Twelve small rockers in each busbar adapter pass current from the bars into the conductors, three side by side for each 100 A pole. That makes 240,000 a year.

Take the rocking axis as zero, y toward the bar, z up. The conductor wraps the axis with a 2.2 mm inside radius: upright face at y = -2.2, underside at z = 2.2. The bar's lower edge is at z = 2.9, from y = 3.9 back, and may stand 1 mm higher or lower. A coil spring, centred at y = 3.44 with its top at z = -2.3, pushes up with 27 N at rest and gains 9.6 N/mm. The springs stand in a carrier that reaches back to y = 6.6 and up to z = -5.6. The housing offers a stop: a lip with its underside at z = -1.6, from y = 11.4 to a wall at y = 12.7.

Fingers are spaced at 4.8 mm with a 1.4 mm rib between them. Both contacts, to conductor and to bar, need at least 14 N at any bar height.

A flat stamping does everything here, because all the working faces lie on its edge. I use copper ETP, silvered, 3.04 mm thick, which leaves about 0.18 mm each side of the rib. The die must cut close, as the crown's cut edge is the contact.

The heel has the conductor's 2.2 mm radius and rocks in its bend. Pressed down, the crown meets the bar about 6.8 mm from the axis, twice the spring's 3.4 mm, so the spring's force splits evenly between the two contacts. The crown stands 1.35 mm above the bar's nominal edge. Pressed down, the finger turns 12 degrees, the spring reaches 34 N and each contact gets 17 N. With the bar 1 mm off, it is about 14 to 20 N.

The back of the heel is relieved by 22 degrees, so the finger can swing that far before it meets the upright. A rounded belly rolls on the spring. The tail stops under the housing's lip when no bar is there.

The model, in CadQuery:

```python
"""Contact finger. The rocking axis, zero in the brief, lies here at KNUCKLE: y = 8.06, z = 16.1."""

from math import radians, tan
import cadquery as cq

PITCH = 27
WALL = 1.5
COVER_T = 1.6
DRAFT = 0.5
PLAY = 0.25
FIT = 0.1
MID, SPLIT = PITCH / 2, PITCH - COVER_T
LEAN = (SPLIT - MID) * tan(radians(DRAFT))      # what the draft takes from a pocket at the middle of a pole
SEAT_Y = 12
LUG_Y = 22.3
LUG_TOP = 16
STRIP_T = 2.66
RUN_Y = 3.2
BEND_R = 2.2
STRIP_PLAY = 0.4
FINGER_T = 3.04
FINGER_Z = 13.8
NECK_Y = 18.9
TAIL_H = 2.5
FINGER_SWING = 22
KNUCKLE = (RUN_Y + STRIP_T + BEND_R, 16.1)
CROWN = [(NECK_Y, 18.3, 0.8), (17, 20, 5), (13.7, 20.5, 2)]     # 1.35 over the bar's edge, which may stand 1 higher or lower
CONTACT_Y = 11.5
LIP_Z = LUG_TOP - WALL
CARRIER_R = 3.2


def outline(*corners):
    """A polygon; a third number rounds its corner."""
    points = [c[:2] for c in corners]
    shape = cq.Sketch().polygon(points + points[:1])
    for u, v, radius in (c for c in corners if len(c) == 3):
        shape = shape.reset().vertices(cq.selectors.NearestToPointSelector((u, v, 0))).fillet(radius)
    return shape.reset()


def finger_profile():
    # Knuckle, a belly that rolls on the middle of its spring, a tail that stops under the lug's lip, and the crown with its lead-in
    relief, top, tail = tan(radians(FINGER_SWING)), KNUCKLE[1] + BEND_R, LIP_Z - 1.5 * LEAN
    heel, belly_r = KNUCKLE[0] - BEND_R * tan(radians(45 + FINGER_SWING / 2)), KNUCKLE[1] - FINGER_Z
    belly, arch, end = CONTACT_Y + belly_r * tan(radians(FINGER_SWING / 2)), CONTACT_Y + CARRIER_R + 1, LUG_Y - WALL - STRIP_PLAY
    return [(heel + (top - FINGER_Z) * relief, FINGER_Z, 0.8), (belly, FINGER_Z, belly_r), (arch, FINGER_Z + (arch - belly) * relief + PLAY, 1),
            (arch + WALL, tail - TAIL_H, 1.5), (end, tail - TAIL_H, 1.5), (end, tail, 0.4), (NECK_Y, tail, 0.4), *CROWN, (SEAT_Y - FIT, top, 1), (heel, top, BEND_R)]


finger = cq.Workplane("YZ").placeSketch(outline(*finger_profile())).extrude(FINGER_T)

result = finger
```
